Inside a robot's wrist joint, something must hold the motor's stator and one rotor bearing true to the gear. Heights are along the axis, with minus toward the motor.

The fixed ring gear is 56 mm outside and its back face is at -17. It has nine through holes for M2.5 on a 50 mm circle, every 30 degrees except at 0, 120 and 240; the threads are in the housing beyond, whose rim reaches over the gear as far as -13.7. Within the gear turns a flexible cup, 43 mm across, with its open edge at -17; the wave generator's hub, 27 mm across, runs back from there to the rotor bearing. The rotor bearing, 25 x 32 x 4, lies from -23.5 to -19.5. The stator is 50 outside and reaches from -33.5 to -25.5; its windings, 36 inside and 46.8 across, stand out 4 mm further. A cover presses on the stator from the motor's side, with its rim at -31.8; its three M2 screws are on a 54.4 mm circle, at 0, 120 and 240 degrees, and reach 4.8 mm past the rim.

The link's shell leaves a radius of 30.5. The motor's torque is 0.5 N m at peak. Service must be able to reach the gear's screws from the motor's side. 900 a year, in a sealed and greased joint.

Stator and rotor need one axis, so the two bores and the pilot are turned on one piece of 6061.

A skirt reaches 2.8 mm over the ring gear and centres the support on it. The 2.5 mm web behind the gear is clamped by the gear's own nine screws, so no others are needed. Their heads lie on the web, in channels 5.3 mm wide that cut into the stator's bore. The stator covers them in use; slid out, it frees every screw.

The stator slips into a 50.04 mm bore and stands on a step 1.2 mm wide. The support ends 0.3 mm short of the cover's rim, so three M2 screws press the cover on the stator, and friction easily holds 0.5 N m.

The bearing is bonded into a boss with a 1.3 mm wall, and the room around it is cleared for the windings. Outside, the wall is milled down to 1.8 mm between the screws to save mass. The widest radius is 29.8, which clears the shell by 0.7 mm.

The model, in build123d:

```python
"""Small stator support."""

import math
from types import SimpleNamespace as Sizes
from build123d import *

SEAM = 0.2  # gap on each side of a band or between two covers
SLIP = 0.04
BEARING_BOND = 0.03
LEAD = 0.4  # lead-in chamfers
THIN_BOARD = 1.2
LARGE = Sizes(
    name="Large", r=46, half=15, seat=41, spigot=9.5, dome=3.0,  # band radius and half width, shell seat radius and length, fullness of the dome
    bearing=(40, 65, 10), seal=(45, 52, 4), nose=34.3, cap_screw=(3, 10), cap_circle=38.5, cap_start=0,
    gear=20, teeth_d=50.8, ring_d=70, ring_wide=6, ring_circle=31, ring_screw=(3, 14), scallop=6.4, support=35.2, cover_circle=32.5,
    cup_long=14, boss=(20, 36, 3), cup_circle=14.5, cup_screw=(4, 12), cam_circle=12, cam_screw=(2.5, 12),
    motor_d=60, gap_d=43, rotor_bore=33, stack=10, winding=4.5, rim=1.8, rotor_bearing=(30, 37, 4), bearing_boss=21,
    hub_circle=17, hub_screw=(4, 10), dowel=(4, 10), shell_screw=(3, 8), sensor_hub=25, sensor_thick=7, spoke=6,
    rated=32, peak=74, speed=80, gear_rated=34, motor_rated=0.5, static=10.6,
    grams=Sizes(ring=72, cup=20, cam=45, stator=138, rotor=54, outer=93, inner=67))
SMALL = Sizes(
    name="Small", r=35, half=13.5, seat=30.5, spigot=9, dome=2.9,
    bearing=(30, 46, 8), seal=(35, 42, 4), nose=24.6, cap_screw=(2.5, 8), cap_circle=28, cap_start=7.5,  # the cap's screws stand beside the ring gear's
    gear=17, teeth_d=43.2, ring_d=56, ring_wide=5, ring_circle=25, ring_screw=(2.5, 12), scallop=5.3, support=29.4, cover_circle=27.2,
    cup_long=12.5, boss=(17, 29, 2.5), cup_circle=11.5, cup_screw=(3, 10), cam_circle=10.6, cam_screw=(2, 10),
    motor_d=50, gap_d=35, rotor_bore=26, stack=8, winding=4, rim=1.6, rotor_bearing=(25, 32, 4), bearing_boss=17.3,
    hub_circle=13, hub_screw=(3, 8), dowel=(3, 8), shell_screw=(3, 6), sensor_hub=19.5, sensor_thick=5.5, spoke=4,
    rated=13, peak=34, speed=70, gear_rated=16, motor_rated=0.25, static=4.6,
    grams=Sizes(ring=37, cup=13, cam=28, stator=82, rotor=27, outer=30, inner=22))
BAND_WALL = 1.7
RING_SCREWS = tuple(a for a in range(0, 360, 30) if a % 120)  # between the shell's; three places are left to the motor cover's screws
BEARING_FLOOR = -2
CLAMP_PLATE = 2.5
SUPPORT_FLOOR = 2.5
COVER = Sizes(plate=3, bore=37, wall=1.3, flange=3.2, pilot=1.7, gap=0.3, screws=3, screw=(2, 8), boss=(5, 1.5), notch=(14, 2.5))
MOTOR_RING = Sizes(seat=25, bore=26.4, d=34, face=2, long=4, poles=28, track=15.1)  # it has as many poles as the motor
OUTPUT_RING = Sizes(sleeve=16.6, d=24.4, face=1.5, long=4, poles=(24, 22), tracks=(10.5, 6.2))  # the phase between its two tracks gives the absolute angle; the motor's ring comes off past it
READER_GAP = 1.7  # from the rings' faces to the drive board
WIRE_HOSE = Sizes(bore=4.76, d=6.35, long=46, proud=1.5, hole=6.1)  # a soft coupling: pushed on the slip ring's spindle, squeezed in the drive board's hole
SPACER = (2.2, 4, 2)
for s in (LARGE, SMALL):  # heights along the axis
    s.end = s.half + SEAM
    s.tip = s.end - s.spigot
    s.shoulder = s.r - BAND_WALL - SLIP / 2
    s.bearing_top = BEARING_FLOOR + s.bearing[2]
    s.cap_top = s.bearing_top + s.seal[2] + 0.5
    s.cap_flange = s.tip - 1.6
    s.hub_top = s.cap_top + 2
    s.sensor_top = s.hub_top + s.sensor_thick
    s.sensor_board = s.sensor_top + SPACER[2]
    s.web_top = s.sensor_top - 1.5
    s.cup_floor = BEARING_FLOOR - CLAMP_PLATE
    s.ring_back = s.cup_floor - s.cup_long
    s.ring_front = s.ring_back + s.ring_wide
    s.floor = s.ring_back - SUPPORT_FLOOR
    s.shaft_nose = s.ring_back - 0.8
    s.stack_front = s.floor - 2 - s.winding
    s.stack_back = s.stack_front - s.stack
    s.screw_z = s.end - s.spigot / 2
    s.support_end = s.stack_back + COVER.pilot + COVER.gap
    s.cover_back = s.stack_back - s.winding - 0.6 - COVER.plate
    s.ring_face = s.cover_back + READER_GAP
    s.hub_end = s.ring_face + OUTPUT_RING.face
    s.shaft_end = s.ring_face + MOTOR_RING.face
    s.shaft_bearing = s.ring_face + OUTPUT_RING.long
    s.board_back = s.cover_back - THIN_BOARD
    s.hose_end = s.board_back - WIRE_HOSE.proud
    s.slip_ring = s.hose_end + WIRE_HOSE.long + 0.5
    s.coil_room = s.motor_d / 2 - s.rim + 0.4
PITCH = {2: 0.4, 2.5: 0.45, 3: 0.5, 4: 0.7, 5: 0.8, 6: 1.0}
CLEARANCE = {2: 2.4, 2.5: 2.9, 3: 3.4, 4: 4.5, 5: 5.5}
FLIP = Rot(180, 0, 0)


def polar(r, angle, at=(0, 0)):
    return (at[0] + r * math.cos(math.radians(angle)), at[1] + r * math.sin(math.radians(angle)))


def ring_of(r, count, z, start=0, down=False):
    """Places on a bolt circle, with Z out of the face."""
    return around(r, [start + 360 * k / count for k in range(count)], z, down)


def around(r, angles, z, down=False):
    return [Pos(*polar(r, a), z) * (FLIP if down else Pos()) for a in angles]


def profile(*corners):
    """Half section of a turned piece: corners (radius, z), or (radius, z, chamfer)."""
    points = []
    for before, corner, after in zip(corners[-1:] + corners[:-1], corners, corners[1:] + corners[:1]):
        at = Vector(corner[:2])
        points += [at + (Vector(other[:2]) - at).normalized() * corner[2] for other in (before, after)] if corner[2:] else [at]
    return Plane.XZ * Face(Wire.make_polygon(points))


def holes(places, d, depth, **more):
    """A pattern of holes. more: through, tap (depth of thread), ream, sink (diameter), bore (diameter, depth)."""
    return Sizes(**{"places": places, "d": d, "depth": depth, "through": False, "tap": 0, "ream": False, "sink": 0, "bore": None, **more})


def tapped(places, d, grip, through=False):
    """Threads for screws that go in by grip."""
    if through:
        return holes(places, d, grip, tap=grip, through=True)
    return holes(places, d, round(grip + 4 * PITCH[d], 1), tap=round(grip + 2 * PITCH[d], 1))


def clear(places, d, wall, **head):
    return holes(places, CLEARANCE[d], wall, through=True, **head)


def drills(*patterns):
    """What the drills take away, as one solid a hole."""
    tools = []
    for h in patterns:
        r = (h.d - PITCH[h.d] if h.tap and not h.through else h.d) / 2
        mouth = [(h.sink / 2 + 0.1, 0.1), (h.d / 2, (h.d - h.sink) / 2)] if h.sink else [(h.d / 2, 0.1)]
        if h.bore:
            mouth = [(h.bore[0] / 2, 0.1), (h.bore[0] / 2, -h.bore[1]), (h.d / 2, -h.bore[1])]
        thread = [(h.d / 2, -h.tap), (r, -h.tap)] if r < h.d / 2 else []
        point = 0 if h.through else r * math.tan(math.radians(31))
        tool = Solid.revolve(profile((0, 0.1), *mouth, *thread, (r, -h.depth), (0, -h.depth - point)), 360, Axis.Z)
        tools += [place * tool for place in h.places]
    return tools


def support_holes(s):
    return [clear(around(s.ring_circle, RING_SCREWS, s.floor, down=True), s.ring_screw[0], SUPPORT_FLOOR),
            tapped(ring_of(s.cover_circle, COVER.screws, s.support_end, down=True), COVER.screw[0], COVER.screw[1] - COVER.flange - COVER.gap)]


s = SMALL

bore, end, bearing, bearing_back = (s.motor_d + SLIP) / 2, s.support_end, (s.rotor_bearing[1] + BEARING_BOND) / 2, s.floor - s.rotor_bearing[2]
skirt, skirt_end, relief = s.ring_d / 2 + 1.8, -s.end - 0.5, s.teeth_d / 2 + 0.8
with BuildPart() as support:
    revolve(profile((s.support, end), (s.support, s.floor), (skirt, s.floor, LEAD), (skirt, skirt_end, 0.2), (s.ring_d / 2, skirt_end, 0.3), (s.ring_d / 2, s.ring_back),
                    (relief, s.ring_back), (relief, s.ring_back - 0.5), (bearing - 1, s.ring_back - 0.5), (bearing - 1, s.floor), (bearing, s.floor),
                    (bearing, bearing_back, 0.3), (s.coil_room, bearing_back), (s.coil_room, s.stack_front), (bore, s.stack_front), (bore, end, LEAD)), Axis.Z)
    with BuildSketch(Plane.XY.offset(s.floor)):  # room for the end windings
        Circle(s.coil_room)
        Circle(s.bearing_boss, mode=Mode.SUBTRACT)
    extrude(amount=-s.rotor_bearing[2], mode=Mode.SUBTRACT)
    with BuildSketch(Plane.XY.offset(s.floor)) as flutes:  # the wall is thin between the screws
        Circle(s.support + 8)
        Circle(bore + 1.8, mode=Mode.SUBTRACT)
        with Locations(*around(s.ring_circle, RING_SCREWS, 0)):
            Circle(s.support - s.ring_circle - 0.1, mode=Mode.SUBTRACT)
        with PolarLocations(s.cover_circle, COVER.screws):
            Circle(s.support - s.cover_circle - 0.1, mode=Mode.SUBTRACT)
        fillet(flutes.vertices().filter_by(lambda v: Vector(v.X, v.Y).length < s.support), 3.2)
    extrude(amount=end - s.floor, mode=Mode.SUBTRACT)
    with BuildSketch(Plane.XY.offset(s.floor)):  # ways for the ring gear's screws
        with Locations(*around(s.ring_circle, RING_SCREWS, 0)):
            Circle(s.scallop / 2)
    extrude(amount=end - s.floor, mode=Mode.SUBTRACT)
    add(drills(*support_holes(s)), mode=Mode.SUBTRACT)

result = support.part
```
